At the top of our waitress robot's mast, something has to spread out and carry both arms. That is this part.

Below it is the mast's cap, 86 mm wide and 64 mm from front to back. The cap has M6 threads 33 mm to either side and 12 mm before and behind the middle, and a 16 mm cable hole in the centre. The head's bracket stands on top, equally wide, and shares those screws.

Each arm ends in a flat foot that starts 44 mm from the middle. It has 6.6 mm holes at 54 and 70 mm out, 18 mm before and behind. These M6 screws go in from above, and no spanner can get underneath. The tray may press on each arm with 50 N, 455 mm ahead of the mast. 200 a year, indoors.

Everything here meets on level faces, so a flat plate is enough: 160 x 64 mm, laser-cut from 6 mm steel, then tapped and powder-coated. Its depth matches the mast's cap, and its ends reach 10 mm past the outermost arm screws.

Each arm twists its end of the plate with 50 N x 0.455 m = 23 N m. At the inner pair of threads, 52 mm of width remain, and the twist gives about 39 MPa.

The eight arm screws can't have nuts, so their M6 threads are in the plate itself. In steel, 6 mm is a full diameter of thread, and the screws pull with only about 320 N each. The four middle holes are plain, 6.6 mm, because those screws pass through into the cap. A 16 mm hole lets the cables up to the head.

The model, in build123d:

```python
"""Shoulder plate."""

from build123d import *

SIDES = (1, -1)
CLEAR = {3: 3.4, 4: 4.5, 5: 5.5, 6: 6.6, 8: 9}  # clearance holes
CAP_SCREWS = (66, 24)
CAP_BORE = 16
YOKE_T = 6
YOKE_W = 64
YOKE_LONG = 160
YOKE_SCREWS = (16, 36)
YOKE_SCREW_X = 62


def grid(size, centre=(0, 0)):
    """The corners of a rectangle of holes."""
    return sorted({(centre[0] + i * size[0] / 2, centre[1] + j * size[1] / 2) for i in (-1, 1) for j in (-1, 1)})


def pierced(outline, t, *holes):
    """A flat plate from its outline and its (diameter, places) of round holes."""
    with BuildPart() as part:
        with BuildSketch():
            add(outline)
            for d, places in holes:
                with Locations(*places):
                    Circle(d / 2, mode=Mode.SUBTRACT)
        extrude(amount=t, dir=(0, 0, 1))
    return part.part


YOKE_FOOT_HOLES = grid(YOKE_SCREWS, (YOKE_SCREW_X, 0))
YOKE_BASE_HOLES = [(CAP_BORE, [(0, 0)]), (CLEAR[6], grid(CAP_SCREWS))]
SHOULDER_TAPS = [(side * x, y) for side in SIDES for x, y in YOKE_FOOT_HOLES]

with BuildSketch() as outline:
    RectangleRounded(YOKE_LONG, YOKE_W, 4)

result = pierced(outline.sketch, YOKE_T, *YOKE_BASE_HOLES, (6, SHOULDER_TAPS))
```
